- Where it goes: the top end of an upright guide tube in a weight-stack machine.
- The tube is steel, 25 mm outside with a 2 mm wall. Datum: its top face.
- A 3 mm bracket of the top frame lies flat on that face. An M10 × 25 class 8.8 bolt comes down through the bracket on the tube's axis, and this piece receives it.
- Nothing may stand above the face, and the bolt's end must not bottom.
- If the joint is overloaded, the bolt should break before the thread strips.
- The guide lives in rooms and damp garages.
- Two per machine, 40,000 a year.

The bolt reaches 22 mm into the tube. I make the insert 18 mm long and thread it M10 right through, so the bolt passes out below and can't bottom.

For strength, an 8.8 bolt breaks at about 58 mm² × 800 MPa = 46 kN. Counting only half the thread's cylinder, π × 10 × 18 / 2 = 283 mm², S235 at some 215 MPa in shear holds about 61 kN. The bolt goes first.

It is a plain turned ring, 20.8 mm outside, which drops into the 21 mm bore with 0.2 mm to spare. A 1 mm chamfer on the lower end helps it in. It is welded at the top and dressed flush so that the bracket lies flat, and then zinc-plated together with the guide; hot-dip galvanising would clog the thread.

The top outer edge has a 2 mm × 45° chamfer, a groove that keeps the weld below the face. With a square edge, dressing the weld flush would grind off all but its root. The groove is as deep as the tube's wall is thick. Tightening the bolt draws the insert against the bracket, so the weld carries only what pulls the guide away from the frame. It holds about π × 20.8 × 2 = 131 mm² × 215 MPa = 28 kN, less than the bolt but far more than a weight stack puts on its guide.

The model, in CadQuery:

```python
"""Guide insert."""

import cadquery as cq

BAR = (25, 2)
SNUG = 0.2
INSERT_LENGTH = 18
WELD_GROOVE = 2  # keeps the weld below the face when it is dressed flush

INSERT_D = BAR[0] - 2 * BAR[1] - SNUG
TUBE_THREAD = (10, 1.5)
thread = TUBE_THREAD[0]

result = (
    cq.Workplane("XY")
    .circle(INSERT_D / 2)
    .extrude(-INSERT_LENGTH)
    .faces("<Z")
    .chamfer(1)
    .faces(">Z")
    .chamfer(WELD_GROOVE)
    .faces(">Z")
    .workplane()
    .hole(thread)
)
```
